This link joins shoulder and elbow of a camera robot. Datum: the end face of the shoulder reducer's output; "out" is away from the robot.

- Shoulder output: 124 mm pilot, eight M10 on a 96 mm circle, 6 mm pin on the same circle. A steel stop dog at 91.5 mm radius brings 22 kN. Seen from outside, it sits 36.25° anticlockwise from the line to the elbow, with a buffer on an M3 screw at each end.
- The elbow's axis is parallel, 650 mm along. Its drive seats 32 mm inward of the datum: 136 mm body, 166 mm flange, twelve M6 on 152 mm. The motor reaches 159 mm outward from there.
- The elbow's mouth, 178 mm in bore, turns round that seat and ends 10 mm inward of the datum.
- The shoulder's housing ends 5 mm inward of the datum, and the link turns past it.
- Two wire looms enter along the joint axes, plug together inside, and must be reached later. A bracket on two M5 screws holds the plugs, and a clip on one M5 holds each loom.

Peak torque is 1,300 N m at the shoulder and 530 at the elbow. Forearm and load, 575 N, hang 172 mm inward. Spills outside. 60 a year; tooling under €6,000.

Sixty a year won't pay for a die, and milling this link from solid would turn most of an 87 kg block into chips. I have it sand-cast in A356 round one core.

Load and forearm hang to one side, so the link is twisted as well as bent. It is therefore a hollow box with an 8 mm floor and two 8 mm cross ribs. The flanks are widest on a ridge 58 mm out from the datum, where the mould parts, and lean in from there both ways for draft.

The outer side has two large windows, which hold the core during casting and later give access to screws and wiring. Between the ribs a hatch of 100 × 88 mm gives access to the plugs, and a flat land with twelve blind M5 threads takes a cover. Both joint faces are milled. The elbow's seat stands on a boss about 168 mm across, so the elbow's mouth clears it. The stop dog sits in a milled pocket 8 mm deep, so its hit doesn't rest on a screw.

The model, in CadQuery:

```python
"""Upper arm. x runs from the shoulder's axis to the elbow's, and y outward along the shoulder's axis; the brief's datum is at y = 222."""

import math
import cadquery as cq

BOTH = (-1, 1)
PITCH = {3: 0.5, 5: 0.8, 6: 1}
LEAD_IN = 0.5  # chamfer on seats and spigots
STOCK = 3  # machining stock on castings

UPPER_ARM = 650
SHOULDER_RANGE = (-130, 147.5)
PILOT_DEPTH, CABLE_HOLE, DOWEL = 2.5, 32, 6

# the large reducer turns the arm, and the medium one sits in its far end
LARGE_BODY_D = 160
LARGE_OUTPUT = (124, 32)  # diameter, height over the seat
LARGE_OUTPUT_PCD = 96
LARGE_FLOOR = 15  # wall of the link that is screwed to the output
MEDIUM_BODY_D = 136
MEDIUM_PCD = 152

SEAT_Y = 190
SEAT_TURN = 120
DOG_HALF = 11
BUFFER_ARC = 13
DOG_GAP = 3
DOG_W = 17
DOG_H = 6
DOG_TENON = 8
DOG_PLAY = 0.05
BUFFERS_AT, SUNK_SCREW = [side * (DOG_HALF + BUFFER_ARC / 2) for side in BOTH], (3, 12)
STOP_BLOCK_AT = 15
DOG_AT = STOP_BLOCK_AT + SEAT_TURN - 90 - sum(SHOULDER_RANGE) / 2
DOG_RADIUS = LARGE_BODY_D / 2 + DOG_GAP + DOG_W / 2

ARM_ROWS = [(222, 92, 80), (245, 117, 99), (272, 118, 100), (276, 121, 103), (280, 122, 104), (284, 121, 103), (288, 119, 101), (321, 118, 100), (335, 106, 90)]  # y, radius at each end
ARM_PARTING, ARM_BACK, ARM_WALL = 280, 340, 8
OUTPUT_Y = SEAT_Y + LARGE_OUTPUT[1]
ARM_FACE = OUTPUT_Y - PILOT_DEPTH
ARM_HUB_R, ARM_BOSS_R = 116, 83
ARM_WINDOWS, ARM_WINDOW_R = ((0, 150), (490, UPPER_ARM)), 58
ARM_RIBS = (240, 400)
CLIP_POSTS, CLIP_Y, CLIP_REACH = (140, 480), 290, 14
HATCH, HATCH_X, HATCH_ROOF = (100, 88, 20), sum(ARM_RIBS) / 2, 12
LID_R = 78
LID_SCREWS = [(x, side * 69) for x in (0, 160, 325, 490, UPPER_ARM) for side in BOTH] + [(-69, 0), (UPPER_ARM + 69, 0)]
POSTS = [(x, CLIP_REACH) for x in CLIP_POSTS] + [(HATCH_X - 24, side * 20) for side in BOTH]


def polar(radius, angle):
    return radius * math.cos(math.radians(angle)), radius * math.sin(math.radians(angle))


def around(radius, angle, x=0):
    """The (x, z) of a point on a circle about an axis along y, turning from x towards -z."""
    u, v = polar(radius, angle)
    return x + u, -v


def turned(points, at=((0, 0),)):
    """Revolves a half section (r, y) about lines along y through each (x, z)."""
    body = cq.Workplane("XY").polyline(points).close().revolve(360, (0, 0, 0), (0, 1, 0))
    return body.newObject([body.val().moved(cq.Location((x, 0, z))) for x, z in at])


def disc(d, y0, y1, x=0):
    return cq.Workplane("XZ", origin=(x, y0, 0)).circle(d / 2).extrude(y0 - y1)


def seat(d, mouth, floor, x=0):
    """A fitting bore with its lead-in."""
    return turned([(0, mouth), (d / 2 + LEAD_IN, mouth), (d / 2, mouth + LEAD_IN), (d / 2, floor), (0, floor)], [(x, 0)])


def holes(at, y, way, d, deep, pilot=(), seat=()):
    """Like holes. y: their mouths; way: out of the metal, along y; pilot: diameter and full depth of the drill that goes first;
    seat: diameter and height of a counterbore above the mouth."""
    top = [(0, seat[1]), (seat[0] / 2, seat[1]), (seat[0] / 2, 0)] if seat else [(0, 0)]
    end = [(pilot[0] / 2, -deep), (pilot[0] / 2, -pilot[1]), (0, -pilot[1] - 0.3 * pilot[0])] if pilot else [(0, -deep)]
    return turned([(r, y + way * h) for r, h in [*top, (d / 2, 0), (d / 2, -deep), *end]], at)


def tapped(at, y, way, size, deep, seat=()):
    pitch = PITCH[size]
    return holes(at, y, way, size, deep, (round(size - pitch + 0.01, 1), deep + 2.5 * pitch), seat)


def arm_section(y, near, far):
    """The outline stretched round a circle at each end of the arm."""
    lean = math.asin((near - far) / UPPER_ARM)
    s, c = math.sin(lean), math.cos(lean)
    return (
        cq.Workplane("XZ", origin=(0, y, 0))
        .moveTo(near * s, near * c)
        .threePointArc((-near, 0), (near * s, -near * c))
        .lineTo(UPPER_ARM + far * s, -far * c)
        .threePointArc((UPPER_ARM + far, 0), (UPPER_ARM + far * s, far * c))
        .close()
        .val()
    )


def arm_loft(rows):
    return cq.Workplane(obj=cq.Solid.makeLoft([arm_section(*row) for row in rows], True))


def upper_arm_outside():
    land = arm_loft([(y, LID_R + wider, LID_R + wider) for y, wider in ((ARM_BACK - 6, 6.2), (ARM_BACK + STOCK, 6))])  # land of the cover
    hub = turned([(0, ARM_FACE - STOCK), (ARM_HUB_R - 7, ARM_FACE - STOCK), (ARM_HUB_R - 1, ARM_FACE + 5), (ARM_HUB_R, 250), (0, 250)])
    boss = turned(
        [
            (0, SEAT_Y - STOCK),
            (ARM_BOSS_R, SEAT_Y - STOCK),
            (ARM_BOSS_R + 1, SEAT_Y + 25),
            (93, SEAT_Y + 25),
            (96, SEAT_Y + 29),
            (97, SEAT_Y + 58),
            (0, SEAT_Y + 58),
        ],
        [(UPPER_ARM, 0)],
    )
    boss = boss.edges("%CIRCLE").edges(cq.selectors.RadiusNthSelector(1)).fillet(6)
    return (
        arm_loft(ARM_ROWS)
        .union(land)
        .union(hub)
        .union(boss)
        .edges(cq.selectors.NearestToPointSelector((UPPER_ARM / 2, ARM_ROWS[-1][0], LID_R + 6)))
        .fillet(2)
    )


def upper_arm_room():
    floor, roof = ARM_ROWS[0][0] + ARM_WALL, ARM_BACK - HATCH_ROOF
    room = arm_loft([(floor, 89, 77), (249, 109, 91), (317, 110, 92), (roof, 99, 82)])
    room = room.cut(disc(150, floor - 1, OUTPUT_Y + LARGE_FLOOR + 2))
    room = room.cut(
        turned(
            [(0, ARM_FACE), (26, ARM_FACE), (24, ARM_FACE + 15), (10, ARM_FACE + 26), (0, ARM_FACE + 26)],
            [around(DOG_RADIUS, DOG_AT)],
        )
    )  # boss behind the stop dog
    for x in ARM_RIBS:
        rib = cq.Workplane("XY").box(8, ARM_BACK - floor + 1, 260).translate((x, (ARM_BACK + floor - 1) / 2, 0))
        opening = (
            cq.Workplane("YZ", origin=(x - 5, 0, 0))
            .center(ARM_PARTING + 4, 0)
            .rect(66, 130)
            .extrude(10)
            .edges("|X")
            .fillet(25)
        )
        room = room.cut(rib).union(opening)
    room = room.cut(turned([(0, floor - 1), (13, floor - 1), (8, CLIP_Y + STOCK), (0, CLIP_Y + STOCK)], POSTS))
    # bosses keep the cover's threads blind
    room = room.cut(turned([(0, ARM_BACK - 18), (7, ARM_BACK - 18), (9, ARM_BACK - 11), (0, ARM_BACK - 11)], LID_SCREWS))
    for x0, x1 in ARM_WINDOWS:
        room = room.union(
            cq.Workplane("XZ", origin=((x0 + x1) / 2, roof - 1, 0))
            .slot2D(x1 - x0 + 2 * ARM_WINDOW_R, 2 * ARM_WINDOW_R)
            .extrude(-(14 + STOCK))
        )
    room = room.union(disc(MEDIUM_BODY_D - 2 * STOCK, SEAT_Y - STOCK - 1, SEAT_Y + 50, UPPER_ARM))
    return room.union(disc(CABLE_HOLE - 2 * STOCK, ARM_FACE - STOCK - 1, 250))


def dog_pocket():
    width = DOG_W - 0.5 + 2 * DOG_PLAY
    half = DOG_HALF - math.degrees(DOG_W / 2 / DOG_RADIUS)
    inner, outer = DOG_RADIUS - width / 2, DOG_RADIUS + width / 2
    x, z = around(1, DOG_AT)
    return (
        cq.Workplane(cq.Plane(origin=(0, ARM_FACE - STOCK, 0), xDir=(x, 0, z), normal=(0, 1, 0)))
        .moveTo(*polar(inner, -half))
        .threePointArc((inner, 0), polar(inner, half))
        .tangentArcPoint(polar(outer, half), relative=False)
        .threePointArc((outer, 0), polar(outer, -half))
        .tangentArcPoint(polar(inner, -half), relative=False)
        .close()
        .extrude(DOG_TENON + STOCK)
    )


hatch = (
    cq.Workplane("XZ", origin=(HATCH_X, ARM_BACK - HATCH_ROOF - 1, 0))
    .rect(HATCH[0], HATCH[1])
    .extrude(-(HATCH_ROOF + 1))
    .edges("|Y")
    .fillet(HATCH[2])
)

arm = upper_arm_outside().cut(upper_arm_room())
arm = arm.intersect(cq.Workplane("XY").box(1100, ARM_BACK - SEAT_Y, 400).translate((350, (SEAT_Y + ARM_BACK) / 2, 0)))
arm = arm.cut(disc(2 * ARM_HUB_R + 10, SEAT_Y, ARM_FACE))

# the pilot that centres the arm on the reducer's output, the pocket of its stop dog, and the way for the harness
arm = arm.cut(dog_pocket())
arm = arm.cut(seat(LARGE_OUTPUT[0], ARM_FACE, OUTPUT_Y))
arm = arm.cut(disc(CABLE_HOLE, OUTPUT_Y, OUTPUT_Y + LARGE_FLOOR + 4))

arm = arm.cut(seat(MEDIUM_BODY_D, SEAT_Y, SEAT_Y + 42, UPPER_ARM))
arm = arm.cut(hatch)

for cutters in (
    tapped([around(MEDIUM_PCD / 2, 15 + k * 30, UPPER_ARM) for k in range(12)], SEAT_Y, -1, 6, 15),
    holes([around(LARGE_OUTPUT_PCD / 2, 22.5 + k * 45) for k in range(8)], OUTPUT_Y + LARGE_FLOOR, 1, 11, LARGE_FLOOR, seat=(17, STOCK + 1)),
    holes([(LARGE_OUTPUT_PCD / 2, 0)], OUTPUT_Y, -1, DOWEL, 7, pilot=(DOWEL - 0.2, 8)),
    tapped([around(DOG_RADIUS, DOG_AT)], ARM_FACE + DOG_TENON, -1, 5, 12),
    tapped([around(DOG_RADIUS, DOG_AT + angle) for angle in BUFFERS_AT], ARM_FACE, -1, SUNK_SCREW[0], SUNK_SCREW[1] - DOG_H + 1),
    tapped(LID_SCREWS, ARM_BACK, 1, 5, 11),
    tapped(POSTS, CLIP_Y, 1, 5, 11, seat=(30, STOCK + 1)),
):
    arm = arm.cut(cutters)

result = arm
```
